Needed: 50,000 wheels a year for the third reduction of a hobby servo, each taking 0.34 N m at stall from a steel pinion of 12 teeth, module 0.4, shift +0.4, on a centre distance of 9.6 mm. Measured down from the thrust bush above, the driving teeth span 0.3 to 3.3; the wheel's own steel pinion enters it with 12 module-0.5 teeth cut down to 6.3 mm, from 0.3 to a shoulder at 2.6; another gear's face lies at 3.0; and a 6.2 mm shaft stands 10.75 mm from the axis.

Height is the scarce thing here. The wheel rests on its pinion's shoulder at 2.6 and must stay below the bush, so I make it a plain disc 2.2 mm thick, without a hub.

The mating pinion and the centre distance give 36 teeth. The tooth force is 0.34 / 0.0072 = 47 N, so the stress is about 47 / (2.2 × 0.4 × 0.3) = 178 MPa. 7075 aluminium carries that at a third of steel's weight.

The wheel takes a shift of −0.4 to suit its driver, and that also brings the tips down to 14.88 mm. They pass the nearby shaft by 0.21 mm; unshifted, only 0.05 would be left.

The hole is broached to the pinion's tooth form, 0.03 tight on its tips, so torque goes through 12 keys. The teeth are hobbed on that hole, so they run true to the pinion, and are then hard anodised. A film 0.025 mm thick adds about 0.012 to each face, which on both flanks of a tooth would use up the whole backlash of 0.025. So teeth and hole are cut back by 0.012 on every face, and the drawn sizes hold after anodising.

CAD program (CadQuery, mm):

```python
"""Third wheel. z = 0 is its underside, on the pinion's shoulder 2.6 below the thrust bush; z runs up toward the bush."""

import math
import cadquery as cq

STAGES = [(0.3, 12, 52), (0.3, 14, 50), (0.4, 12, 36), (0.5, 12, 31)]
SHIFT, BACKLASH, PRESSURE_ANGLE = 0.4, 0.025, 20  # pinions are shifted out, and wheels in; the backlash comes off the pinions
FINE_MODULE = STAGES[0][0]  # the wheels of these fast stages give as much backlash again, for the scatter of the moulded seats
WHEEL_H = {1: 1.2, 2: 1.6, 3: 2.2}
STUB_D = {1: 4.4, 2: 5.1, 3: 6.3}
PRESS = 0.03


def tip_d(module, teeth, shift):
    return module * (teeth + 2 + 2 * shift)


def thinning(module, shift):
    """What is taken off a tooth for backlash; the aluminium teeth of the two loaded stages stay full."""
    return BACKLASH if shift > 0 or module == FINE_MODULE else 0.0


def pinion_teeth(n):
    """Module, teeth and shift of the pinion of gear n; 0 is the motor's."""
    return STAGES[n][0], STAGES[n][1], SHIFT


def wheel_teeth(n):
    """Module, teeth and shift of the wheel of gear n; 4 is the output's."""
    return STAGES[n - 1][0], STAGES[n - 1][2], -SHIFT


def polar(r, angle):
    return r * math.cos(angle), r * math.sin(angle)


def toothed(module, teeth, shift, topped=None):
    """Involute teeth, the first on +x; topped is the diameter that their tips are cut down to."""
    pitch_r, alpha = module * teeth / 2, math.radians(PRESSURE_ANGLE)
    base_r, root_r = pitch_r * math.cos(alpha), pitch_r - module * (1.25 - shift)
    tip_r, foot_r = (topped or tip_d(module, teeth, shift)) / 2, max(base_r, root_r)
    thickness = module * (math.pi / 2 + 2 * shift * math.tan(alpha)) - thinning(module, shift)
    pitch_angle = 2 * math.pi / teeth

    def flank(r, tooth, side):
        roll = math.acos(min(base_r / r, 1))
        half = thickness / (2 * pitch_r) + math.tan(alpha) - alpha - math.tan(roll) + roll
        return polar(r, tooth * pitch_angle + side * half)

    middle_r = (foot_r + tip_r) / 2
    outline = cq.Workplane("XY").moveTo(*flank(root_r, 0, -1))
    for k in range(teeth):
        crest, gap = polar(tip_r, k * pitch_angle), polar(root_r, (k + 0.5) * pitch_angle)
        if foot_r > root_r:
            outline = outline.lineTo(*flank(foot_r, k, -1))
        outline = (
            outline.threePointArc(flank(middle_r, k, -1), flank(tip_r, k, -1))
            .threePointArc(crest, flank(tip_r, k, 1))
            .threePointArc(flank(middle_r, k, 1), flank(foot_r, k, 1))
        )
        if foot_r > root_r:
            outline = outline.lineTo(*flank(root_r, k, 1))
        outline = outline.threePointArc(gap, flank(root_r, k + 1, -1))
    return outline.close()


def stub_hole(n):
    return toothed(*pinion_teeth(n), topped=STUB_D[n] - PRESS)


n = 3

wheel = toothed(*wheel_teeth(n)).extrude(WHEEL_H[n])
wheel = wheel.cut(stub_hole(n).extrude(WHEEL_H[n]))

result = wheel
```
